Design the arm that carries one road wheel of a small tracked robot. There are eight per robot, 24,000 a year.

All positions are from the pivot axis, arm at rest:

- Pivot: a fixed steel bush, 5.4 mm journal. Two 10 mm washers on it leave 2.2 mm for the arm, end play of 0.2 mm included.
- Wheel axle: 8 mm foot, pulled against the arm's outer face by an M4 screw, 25 mm from the pivot, forward and 46° below level.
- Stop and spring screw: M2, 16 mm straight above.

The arm swings the wheel up through 28°. The spring then pulls forward on the upper screw with up to 30 N. In the worst case the wheel carries 31 N at full swing, acting 28 mm outboard of the arm's middle plane.

Nothing may hang more than 8.5 mm below the axle's centre, for ground clearance. Dust and grease, no water.

All three joints lie in one plane and the washers leave room for 2 mm of metal, so the arm is a flat crank. At 24,000 a year it is pierced and blanked in a progressive die, then tumbled and anodised.

The overhung wheel loads the arm most. At full swing the leg is 18° below level and is twisted by 31 x 28 x cos 18° = 825 N mm. Near the axle the leg is 11 mm wide, which gives about 65 MPa of shear. 6061-T6 yields in shear at about 160 MPa, 5052-H32 at only about 110. With no bends in the part, the harder alloy costs nothing in forming.

Both legs taper from a hub of 8.3 mm radius: to 5.5 mm round the axle screw, which stays within the ground limit, and to 4.5 mm round the M2 screw. A 6 mm fillet joins them on the front side. The holes are 5.5, 4.3 and 2.2 mm, so the arm has 0.1 mm of play on its journal.

The model, in CadQuery:

```python
"""Swing arm."""

from math import acos, cos, degrees, radians, sin
import cadquery as cq

SHEET = 2
M2_HOLE = 2.2
M4_HOLE = 4.3
ARM_L = 25
ARM_DROP = 46
CRANK_L = 16
HUB_R = 8.3
FOOT_R = 5.5
CRANK_R = 4.5
ARM_FOOT = (ARM_L * cos(radians(ARM_DROP)), -ARM_L * sin(radians(ARM_DROP)))
PIVOT_HOLE = 5.5


def polar(r, angle, center=(0, 0)):
    return center[0] + r * cos(radians(angle)), center[1] + r * sin(radians(angle))


# Each lever's flanks touch its hub and eye at these angles either side of its axis
arm_a = degrees(acos((HUB_R - FOOT_R) / ARM_L))
crank_a = degrees(acos((HUB_R - CRANK_R) / CRANK_L))
crank_eye = (0, CRANK_L)

# Inner corner, where the flanks of the two levers cross
a0, a1 = 90 - crank_a, arm_a - ARM_DROP
corner = polar(HUB_R / cos(radians((a1 - a0) / 2)), (a0 + a1) / 2)

result = (
    cq.Workplane("XY")
    .moveTo(*corner)
    .lineTo(*polar(FOOT_R, -ARM_DROP + arm_a, ARM_FOOT))
    .threePointArc(
        polar(FOOT_R, -ARM_DROP, ARM_FOOT),
        polar(FOOT_R, -ARM_DROP - arm_a, ARM_FOOT),
    )
    .lineTo(*polar(HUB_R, -ARM_DROP - arm_a))
    .threePointArc(
        polar(HUB_R, (-ARM_DROP - arm_a + crank_a - 270) / 2),
        polar(HUB_R, 90 + crank_a),
    )
    .lineTo(*polar(CRANK_R, 90 + crank_a, crank_eye))
    .threePointArc(
        polar(CRANK_R, 90, crank_eye),
        polar(CRANK_R, 90 - crank_a, crank_eye),
    )
    .close()
    .extrude(SHEET)
    .edges(cq.selectors.NearestToPointSelector((corner[0], corner[1], SHEET / 2)))
    .fillet(6)
    .faces(">Z")
    .workplane(origin=(0, 0, 0))
    .pushPoints([(0, 0)])
    .hole(PIVOT_HOLE)
    .pushPoints([ARM_FOOT])
    .hole(M4_HOLE)
    .pushPoints([crank_eye])
    .hole(M2_HOLE)
)
```
